- Part of the seal in a robot's elbow, where, seen from the forearm, a housing turns over a fixed end face at up to 180°/s.
- Datum: the joint's axis, and the fixed end face at z = 0. The face is metal out to 72.6 mm across; the edge of a rubber band, level with it, makes up the rest.
- A spigot 65.96 mm in diameter rises through the gap.
- A hard, slippery ring of PTFE lies on top, 75 mm outside, 66.3 mm bore and 1 mm thick. It rubs on the turning housing's end, at z = 2, which is 71.8 mm inside and 75 mm outside.
- This part fills what is left, 1.0 mm high, and must push that ring up evenly without turning itself.
- The joint's outside is 75 mm across.
- Dust and splashes from outside, a trace of grease from inside.
- 2,500 a year, one to an arm.

Something soft must press the slippery ring upward all round, through a gap that varies a little with the parts. Closed-cell foam rubber does this with a low force, so the joint turns freely, and it shuts out water by itself.

It is 1.5 mm thick and squeezed to 1.0 mm, a third. A few tenths of error in the gap still leave it pressed.

Three tabs 3 mm wide reach in to 65.8 mm, slightly under the 65.96 mm spigot, which centres the foam. Friction keeps it still: squeezed rubber holds on the end face far better than the slippery ring holds on the housing. The rubbing is left to the hard ring. The outside is 75 mm, level with the joint and with the ring above.

Between the tabs the bore is 71 mm, for the housing bears on the ring only outside 71.8 mm. With a plain 65.8 mm bore, the foam's push centres at about 70.7 mm across and tips the ring: the inner edge rises, the rim drops about 0.2 mm from the housing, and dust gets in between. With the 71 mm bore and the tabs, the push centres at about 72.8 mm, under the housing's end.

It is a flat washer, so it is cut from sheet on a steel-rule die.

CAD program (CadQuery, mm):

```python
"""Medium seam seal."""

import cadquery as cq

GASKET_T = 1.5
SEAL_TABS, SEAL_TAB_WIDE = 3, 3  # they centre a seam's seal on the spigot

r = 37.5  # of barrel and branch
spigot = 66  # diameter at a seam
gear = (43, 59, 71)  # diameters of flexspline, circular spline and output bearing


def make_seam_seal():
    """Closed-cell foam rubber, squeezed by a third: it keeps the slide ring shut against the housing, and lies under the housing's end so as not to tip the ring."""
    tab_from = spigot / 2 - 1
    tabs = (
        cq.Workplane("XY")
        .polarArray(tab_from, 0, 360, SEAL_TABS)
        .rect(r - 1 - tab_from, SEAL_TAB_WIDE, centered=(False, True))
        .extrude(GASKET_T)
    )
    bore = cq.Workplane("XY").circle(spigot / 2 - 0.1).extrude(GASKET_T)
    return (
        cq.Workplane("XY")
        .circle(r)
        .circle(gear[2] / 2)  # the housing's end begins just outside the output bearing
        .extrude(GASKET_T)
        .union(tabs)
        .cut(bore)
    )


result = make_seam_seal()
```
